- Job: the inboard half of a small gearbox case; it closes the gear train and holds half of the motor.
- Datum: wheel shaft axis at x = y = 0; joint plane z = 0; depths run into this half.
- Shaft: journal 6.8 mm, 9 mm collar with its face at z 7.8; about 5 N radial, 200 rpm.
- Fixed pin: 2 mm, at x -12, ending at z 8.4. Its gear, radius 7, ends at z 6.8.
- Gear on the shaft axis: radius 9.35, to z 6.7.
- Motor: along x in the joint plane, 20 mm round, 15 mm over flats, front face at x -26.5, with a 6 mm boss.
- Other half: outline x -26.5 to 11.2, y ±11.2; 1.5 mm pegs at (8.3, ±8.3); 2.2 mm tapping screws at (-23.3, ±4.9), reaching z 6.6.
- M3 bolts pass at (-20.6, ±8.75) into a mount at z 9.4.
- A motor strap lies on flats at z 8.7 and hooks at x -31.
- Silicone grease inside; 10,000 a year.

Ten thousand a year and this many seats in one piece call for moulding. ABS holds its size well and takes tapping screws.

The box has 1.2 mm walls, a 1.4 mm floor and 1° of draft. The shaft runs directly in a 7.0 mm hole in the floor: 5 N on 6.8 x 1.1 mm, behind the hole's lead-in, is 0.7 MPa, so a separate bush isn't needed. A low boss at x -12 locates the pin in a blind 2.05 mm bore and stops 0.1 mm short of the gear.

Blocks fill the two front corners. They carry the M3 bolts' clamping force and give the tapping screws 1.8 mm pilot holes. Small cored holes thin the blocks. The peg sockets are 1.6 mm with a lead-in.

A half-round neck with flats cradles the first 11.5 mm of the motor and keeps it from turning. The strap lug on it is ramped at the back and square at the front, so the strap slides on and then holds.

The model, in FreeCAD:

```python
"""Inner shell."""

import math
import FreeCAD as App
import Part
from FreeCAD import Vector

DRAFT, LEAD_IN = 1, 0.3
SIDES = (-1, 1)  # toward -y, toward +y
CASE_R, CASE_HALF, CASE_FRONT, CASE_CORNER, CASE_WALL, CASE_FLOOR = 11.2, 9.4, -26.5, 4, 1.2, 1.4
CASE_ROOM = CASE_HALF - CASE_FLOOR
NECK_FRONT, NECK_R, NECK_HALF = -38, 11.15, 8.7
FIXING_X, FIXING_PITCH, FIXING_D = -20.6, 17.5, 3.1  # TT gear motor fixing
FIXINGS = [(FIXING_X, s * FIXING_PITCH / 2) for s in SIDES]
CASE_SCREWS = [(-23.3, s * 4.9) for s in SIDES]
CASE_PEGS, PEG_D = [(8.3, s * 8.3) for s in SIDES], 1.5
LUG_X, LUG_LENGTH, LUG_WIDTH, LUG_HEIGHT = -31, 2.9, 3.6, 1.1
JOURNAL_D = 6.8
RUN = 0.2
PIN_D = 2
IDLER_FOOT = -8.4  # the idler pin is pressed home in the outer shell and located by the inner one
MODULE = 0.5
SMALL_TEETH = 12
LARGE_TEETH = 36
IDLER_X = -MODULE * (SMALL_TEETH + LARGE_TEETH) / 2
GEAR_HUB_D = 4.4
CROWN_END = -6.8
MOTOR_D = 20
MOTOR_FLATS = 15
MOTOR_BOSS_D = 6


def slope(height, degrees=DRAFT):
    return abs(height) * math.tan(math.radians(degrees))


def rounds(d, z, at=((0, 0),), draft=0):
    """Upright cylinders from z[0] to z[1]; with draft they are d across at z[0] and narrow toward z[1]."""
    height = abs(z[1] - z[0])
    way = Vector(0, 0, 1 if z[1] > z[0] else -1)
    if draft:
        end = d / 2 - math.copysign(slope(height, abs(draft)), draft)
        return [Part.makeCone(d / 2, end, height, Vector(x, y, z[0]), way) for x, y in at]
    return [Part.makeCylinder(d / 2, height, Vector(x, y, z[0]), way) for x, y in at]


def lead_in(d, z, way, at=((0, 0),), size=LEAD_IN):
    """A chamfer on the mouth, at z, of a bore that runs up (1) or down (-1) from there."""
    return rounds(d + 2 * size, (z, z + way * (size + 0.1)), at, draft=45)


def case_plan(inset, z):
    front, side = CASE_FRONT + inset, CASE_R - inset
    c = CASE_R - CASE_CORNER  # centre of the corner rounds
    m = c + (CASE_CORNER - inset) * math.sqrt(0.5)
    a, b = Vector(front, -side, z), Vector(c, -side, z)
    d, e = Vector(side, -c, z), Vector(side, c, z)
    f, g = Vector(c, side, z), Vector(front, side, z)
    return Part.Wire([
        Part.LineSegment(a, b).toShape(),
        Part.Arc(b, Vector(m, -m, z), d).toShape(),
        Part.LineSegment(d, e).toShape(),
        Part.Arc(e, Vector(m, m, z), f).toShape(),
        Part.LineSegment(f, g).toShape(),
        Part.LineSegment(g, a).toShape(),
    ])


def case_body(inset, height):
    """The case plan raised from z = 0 with draft."""
    return Part.makeLoft([case_plan(inset, 0), case_plan(inset + slope(height), height)], True, True)


def prism(points, along):
    return Part.Face(Part.makePolygon(points + points[:1])).extrude(along)


def neck_section(radius, half, front, back):
    """Half of a flatted cylinder along x, with draft on its ends."""
    y = -2 * radius
    block = prism([
        Vector(front, y, 0),
        Vector(back, y, 0),
        Vector(back - slope(half), y, half),
        Vector(front + slope(half), y, half),
    ], Vector(0, 4 * radius, 0))
    return block.common(Part.makeCylinder(radius, -4 * NECK_FRONT, Vector(2 * NECK_FRONT, 0, 0), Vector(1, 0, 0)))


def inset_corners(points, distance):
    """Corners of a counter-clockwise polygon with its sides moved inward."""
    moved = []
    for i, p in enumerate(points):
        a = (p - points[i - 1]).normalize()
        b = (points[(i + 1) % len(points)] - p).normalize()
        moved.append(p + (b - a) * (distance / a.cross(b).z))
    return moved


idler = [(IDLER_X, 0)]

shell = case_body(0, CASE_HALF)
top = max(shell.Faces, key=lambda face: face.CenterOfMass.z)
shell = shell.makeFillet(0.4, top.Edges)
shell = shell.fuse(neck_section(NECK_R, NECK_HALF, NECK_FRONT, CASE_FRONT + 1)).removeSplitter()
shell = shell.cut(case_body(CASE_WALL, CASE_ROOM))
shell = shell.cut(neck_section(MOTOR_D / 2 + 0.05, MOTOR_FLATS / 2 + 0.05, NECK_FRONT - 1, CASE_FRONT + slope(MOTOR_FLATS / 2)))

# a block in each front corner carries the bolt and the screw
corner = [(CASE_FRONT + 0.6, 3.6), (-23.3, 2.7), (-21.4, 3.6), (-18, 7.6), (-18, CASE_R - 0.6), (CASE_FRONT + 0.6, CASE_R - 0.6)]
upper = [Vector(x, y, CASE_ROOM) for x, y in corner]
lower = [p - Vector(0, 0, CASE_ROOM) for p in inset_corners(upper, slope(CASE_ROOM, DRAFT / 2))]
block = Part.makeLoft([Part.makePolygon(lower + lower[:1]), Part.makePolygon(upper + upper[:1])], True, True)
added = [block, block.mirror(Vector(0, 0, 0), Vector(0, 1, 0))]
added += rounds(PEG_D + 2.4, (CASE_ROOM, 0), CASE_PEGS, draft=DRAFT)

# eye at the tail
eye_x = CASE_R + 2.2
eye = Part.makeBox(5.6, 5.4, CASE_WALL, Vector(eye_x - 5.6 / 2, -5.4 / 2, 0))
eye = eye.makeFillet(0.8, [e for e in eye.Edges if e.BoundBox.ZLength > CASE_WALL / 2])
eye = eye.cut(Part.makeCylinder(1.3, CASE_WALL, Vector(eye_x + 0.3, 0, 0)))
added.append(eye)

# strap lug with its lead-in
lug = [(LUG_X - LUG_LENGTH, NECK_HALF), (LUG_X, NECK_HALF), (LUG_X, NECK_HALF + LUG_HEIGHT), (LUG_X - 0.7, NECK_HALF + LUG_HEIGHT)]
added.append(prism([Vector(x, -LUG_WIDTH / 2, z) for x, z in lug], Vector(0, LUG_WIDTH, 0)))

added += rounds(GEAR_HUB_D, (CASE_ROOM + 0.5, 0.1 - CROWN_END), idler)
for shape in added:
    shell = shell.fuse(shape)
shell = shell.removeSplitter()

# seat of the motor's bearing boss
holes = [Part.makeCylinder(MOTOR_BOSS_D / 2 + 0.05, 2.8, Vector(CASE_FRONT - 1, 0, 0), Vector(1, 0, 0))]
holes += rounds(JOURNAL_D + RUN, (CASE_ROOM - 1, CASE_HALF))
holes += lead_in(JOURNAL_D + RUN, CASE_ROOM, 1)
holes += rounds(1.7, (0, CASE_ROOM - 1), [(-24.2, s * 8.6) for s in SIDES], draft=DRAFT / 2)
holes += rounds(PIN_D + 0.05, (0, RUN - IDLER_FOOT), idler)
holes += lead_in(PIN_D + 0.05, 0.1 - CROWN_END, 1, idler, 0.5)
holes += rounds(1.8, (0, CASE_ROOM), CASE_SCREWS, draft=DRAFT / 2)
holes += rounds(PEG_D + 0.1, (0, 3), CASE_PEGS, draft=DRAFT / 2)
holes += lead_in(PEG_D + 0.1, 0, 1, CASE_PEGS)
holes += lead_in(1.8, 0, 1, CASE_SCREWS)
holes += rounds(FIXING_D, (CASE_HALF, 0), FIXINGS, draft=-DRAFT / 2)
for hole in holes:
    shell = shell.cut(hole)

result = shell.removeSplitter()
Part.show(result)
```
